A cabinet shelf made as a thin tray has only 12,500 mm⁴ of stiffness by itself, yet must carry 100 kg over 1118 mm with under 5 mm of sag, so two ribs are to run lengthwise beneath its deck. From the shelf's centre, each rib lies at 125 mm to front or rear, between rows of deck holes whose edges are at 77.5 and 202.5 mm; it has 18 mm of height between the deck and the ledges at the shelf's ends, which support it from 554 mm out to an upright leg at 566 mm. The same rib also stiffens the flat roof, and with ten in the shelves and two in the roof of each cabinet, 3,600 are needed a year.

Stiffness comes from metal far from the deck, so the rib is a hat section that uses the whole 18 mm. Its crown, 56 mm wide, lies at the bottom, and two 12 mm feet lie flat against the deck for spot welds. I laser-cut and fold it from 1 mm DC01.

Two ribs raise the shelf to about 42,000 mm⁴. The sag is then 5 x 981 N x 1118³ / (384 x 210,000 x 42,000), about 2 mm, where the tray alone would give 6.8 mm.

Over its feet the rib measures 80 mm, which leaves 7.5 mm to the nearer row of deck holes. It is 1130 mm long, so each end of the crown bears on 11 mm of ledge and stops 1 mm short of the upright leg. A 2.7 mm hole at the middle of the crown, the lowest face, is a drain.

The model, in CadQuery:

```python
"""Rib."""

import cadquery as cq

T = 1
BEND_R = 0.8
PILOT = 2.7
HAT_FOOT = 12
SHELF_W = 1136
SHELF_H = 20
RIB_W = 56
RIB_H = SHELF_H - 2 * T


def hat(w, h, length, foot=HAT_FOOT, t=T, bend=BEND_R):
    """A top-hat standing on its crown."""
    body = (
        cq.Workplane("YZ")
        .polyline([
            (-w / 2 - foot, h - t), (-w / 2, h - t), (-w / 2, 0),
            (w / 2, 0), (w / 2, h - t), (w / 2 + foot, h - t),
            (w / 2 + foot, h), (w / 2 - t, h), (w / 2 - t, t),
            (-w / 2 + t, t), (-w / 2 + t, h), (-w / 2 - foot, h),
        ])
        .close()
        .extrude(length / 2, both=True)
    )

    def at_bend(e):
        return abs(e.Center().y) < w / 2 + t / 2

    def inside(e):
        return t / 2 < e.Center().z < h - t / 2

    return (
        body
        .edges("|X").filter(lambda e: at_bend(e) and inside(e)).fillet(bend * t)
        .edges("|X").filter(lambda e: at_bend(e) and not inside(e)).fillet((bend + 1) * t)
    )


rib = hat(RIB_W, RIB_H, SHELF_W - 6 * T)
rib = rib.cut(cq.Workplane("XY").circle(PILOT / 2).extrude(T))  # a drain

result = rib
```
